- Closes one end of a small ball slide's rail, so that 2 mm balls that have crept along with their cage cannot run out.
- Datum: centre of the rail's end face, at its underside. The rail is 11.1 mm wide and 9.8 mm high, on a foot 13.4 mm wide up to Z 3, which slopes in at 45° to meet the rail's sides at Z 4.15.
- The ball grooves open in its sides, between Z 5.7 and 8.3, and reach in to Y ±4.2. The balls run at Y ±5.8.
- A moving platform passes right over the plate: its opening is 12.1 mm wide with a roof at Z 10.3. Below Z 5.1 the opening widens at 45°, to 14.9 mm at Z 3.7, where the platform's legs end.
- Two M1.6 threads in the end face, at Y ±2.8, Z 5.3, for screws with 2.4 mm heads.
- Load: a light push from the end ball of a row.
- 800 a year, dry air.

The platform sweeps past, so nothing may stand outside the rail's own section. The plate therefore follows that section. It covers the groove ends out to the rail's sides, and leaves the platform 0.5 mm at each side and above.

The load is only a creeping ball, so 0.3 mm of stainless 304 is enough and adds little to the slide's length. Two 1.8 mm holes give the M1.6 screws some play for lining the plate up with the rail; two screws also stop it turning into the platform's path.

It is laser-cut from sheet, which needs no tool at this volume, and stays flat. Corners are rounded to 0.4 mm, the lower edge sits 0.4 mm above the underside, and tumbling removes burrs that could scrape the platform.

The model, in build123d:

```python
"""Rail plate, drawn flat from the brief's datum: x is the brief's Y, y is its Z, and z points out of the rail's end."""

from build123d import *

RAIL_W, RAIL_TOP, FOOT_W, FOOT_TOP = 11.1, 9.8, 13.4, 3
FOOT_SLOPE = (FOOT_W - RAIL_W) / 2
SHEET, SHEET_R, SHEET_HOLE = 0.3, 0.4, 1.8
RAIL_SCREWS = [(-2.8, 5.3), (2.8, 5.3)]


def mirrored(half):
    """A closed outline from its right half."""
    return half + [(-u, *rest) for u, *rest in reversed(half)]


RAIL = mirrored([(FOOT_W / 2, SHEET_R), (FOOT_W / 2, FOOT_TOP), (RAIL_W / 2, FOOT_TOP + FOOT_SLOPE), (RAIL_W / 2, RAIL_TOP)])
outline = RAIL
holes = RAIL_SCREWS

with BuildPart() as p:
    with BuildSketch() as s:
        Polygon(*outline, align=None)
        fillet(s.vertices(), SHEET_R)
        with Locations(holes):
            Circle(SHEET_HOLE / 2, mode=Mode.SUBTRACT)
    extrude(amount=SHEET)

result = p.part
```
